- Seals a 7 mm cable jacket where it enters a motor's outlet, against dust and water jets (IP55).
- Datum: the floor of the outlet's tray. The cable's centre is 4.9 mm above it, midway across.
- Room when the outlet is shut: 17.4 mm wide, 9.4 mm high and 2.3 mm along the cable. The two upper corners are bevelled, from 7.4 mm up the sides to 5.9 mm from the middle at the top.
- A cap closes the room from above and presses on the part.
- The part goes onto the lead before the plug does. Cable pull is taken elsewhere.
- Oil mist, 40 °C air and a warm motor.
- 50,000 a year.

Rubber hardly changes volume, so the squeeze has to be balanced against the free space along the cable.

- Width is 18 mm and height 9.7 mm: 0.3 mm too large at each side and at the top. The hole is 6.5 mm on the 7 mm jacket.
- Shut in, the face shrinks from about 135 to 119 mm². A thickness of 2 mm therefore grows to about 2.26 mm, which the 2.3 mm room just takes.
- The bevels follow the cap's, so the upper corners are pressed like the rest.

Nitrile rubber stands the oil. The cable runs square through the part, so it is a flat shape with a straight hole and can be cut from 2 mm sheet on a steel-rule die, with no mould. It is bonded to the jacket.

CAD program (OpenSCAD, mm):

```openscad
// Power bush.
//
// The origin is the motor's: on the shaft's axis, in the mounting face. +x points up from the tray's floor, which lies at x = 20.3;
// y runs across the tray, and +z along the cable into the outlet.

$fn = 96;

// A cable outlet: a tray on the body and a cap that hooks into its front wall and takes two screws at the rear.
front = 47.5;
width = 20;
floor = 20.3;
top = 31;
shoulder = 28.4;
cable_x = 25.2;
cable_d = 7;

OUTLET_WALL = 1.3;
HOOD_BEVEL = 55;
BUSH_L = 2.3;
BUSH_T = 2;
BUSH_SQUEEZE = 0.3;
BUSH_GRIP = 0.5;

eps = 0.01;

// What the bevels along a hood leave of it, seen from the front.
module hood_section(inset = 0) {
    half = width / 2;
    crest = top - inset;
    foot = floor - 1;
    bevel = tan(HOOD_BEVEL);
    edge = shoulder - inset / sin(HOOD_BEVEL);
    crown = half - (crest - edge) * bevel;
    offset(r = 2) offset(delta = -2)
        polygon([
            [foot, -half - 1],
            [edge - 1 / bevel, -half - 1],
            [crest, -crown],
            [crest, crown],
            [edge - 1 / bevel, half + 1],
            [foot, half + 1]
        ]);
}

module bush() {
    inset = OUTLET_WALL - BUSH_SQUEEZE;
    bush_width = width - 2 * inset;
    difference() {
        linear_extrude(BUSH_T)
            intersection() {
                translate([floor, -bush_width / 2])
                    square([top - floor, bush_width]);
                hood_section(inset);
            }
        translate([cable_x, 0, -eps])
            cylinder(h = BUSH_T + 2 * eps, d = cable_d - BUSH_GRIP);
    }
}

z = front + OUTLET_WALL + (BUSH_L - BUSH_T) / 2;
translate([0, 0, z]) bush();
```
